- Axle for the adjusting worm of a hand wrench. It must come out with a screwdriver for cleaning, and never work loose in use.
- Measure from the window wall at the blind end of its hole, positive towards the mouth.
- Blind bore Ø4, 3.5 mm deep behind that wall, ending in a 118° drill cone.
- Window from 0 to 17.5 mm; the worm turns there on a Ø4 bore, which bears on the pin from 4.3 to 17.5 mm. From 0 to 4.3 mm a spring of 4 mm inner diameter lies round the pin, in a Ø5.2 seat in the worm.
- Beyond it: bore Ø4 to 22 mm, Ø4.2 to 24.5 mm, then M5 × 0.8 to the head's edge at about 35 mm. Nothing may stand out of the edge.
- Side load from the worm's flanks: 1.2 kN, spread along the worm's Ø4 bore. The window's wall takes the thrust.
- Oil, damp and knocks; 30,000 a year.

A 3.9 mm shank turns freely in the 4 mm bores. The side load reaches it through the worm's bore, 13.2 mm long, whose middle is 6.6 mm from the window's outer wall. If it is spread evenly there, the blind end carries 1200 × 6.6 / 17.5 = 453 N. The moment is greatest 453 / (1200 / 13.2) = 5.0 mm into the bore: 453 × (4.3 + 5.0 / 2) = 3080 N mm. Bending is 3080 / 5.8 mm³ = 530 MPa, so the pin is hardened 42CrMo4. At this volume it is cold headed from wire and its thread rolled, with no undercut.

The tip tapers to 2.5 mm. It finds the far bore easily and seats in the drill's cone, which sets the pin's depth. The outer 6 mm carry the M5 thread. They end just short of the tapped length's inner end, so the tip seats before the thread jams.

At 36 mm long, the pin ends about 3 mm below the head's edge. A slot 0.9 mm wide and 1.5 mm deep takes a 0.8 mm screwdriver. Thread locker keeps the pin in place and still lets it be unscrewed.

The model, in FreeCAD:

```python
"""Worm pin. z = 0 is its threaded end, 32 mm from the brief's datum; z runs inwards, to the tip."""

import FreeCAD as App
import Part
from FreeCAD import Vector

PIN_D = 3.9
THREAD_D = 5
PIN_L, PIN_THREAD_L, DRIVER_W, DRIVER_DEPTH = 36, 6, 0.9, 1.5  # the slot takes a 0.8 x 4 screwdriver (ISO 2380)
PIN_TIP_D = 2.5
PIN_TIP_L = 1.2
PIN_PROFILE = [  # radius, z: threaded end, shank, tip
    (0, 0), (THREAD_D / 2 - 0.4, 0), (THREAD_D / 2, 0.4), (THREAD_D / 2, PIN_THREAD_L), (PIN_D / 2, PIN_THREAD_L + 0.8),
    (PIN_D / 2, PIN_L - PIN_TIP_L), (PIN_TIP_D / 2, PIN_L), (0, PIN_L)]

points = [Vector(r, 0, z) for r, z in PIN_PROFILE]
profile = Part.Face(Part.makePolygon(points + points[:1]))
slot = Part.makeBox(2 * THREAD_D, DRIVER_W, 2 * DRIVER_DEPTH, Vector(-THREAD_D, -DRIVER_W / 2, -DRIVER_DEPTH))
pin = profile.revolve(Vector(0, 0, 0), Vector(0, 0, 1), 360).cut(slot)

result = pin
Part.show(result)
```
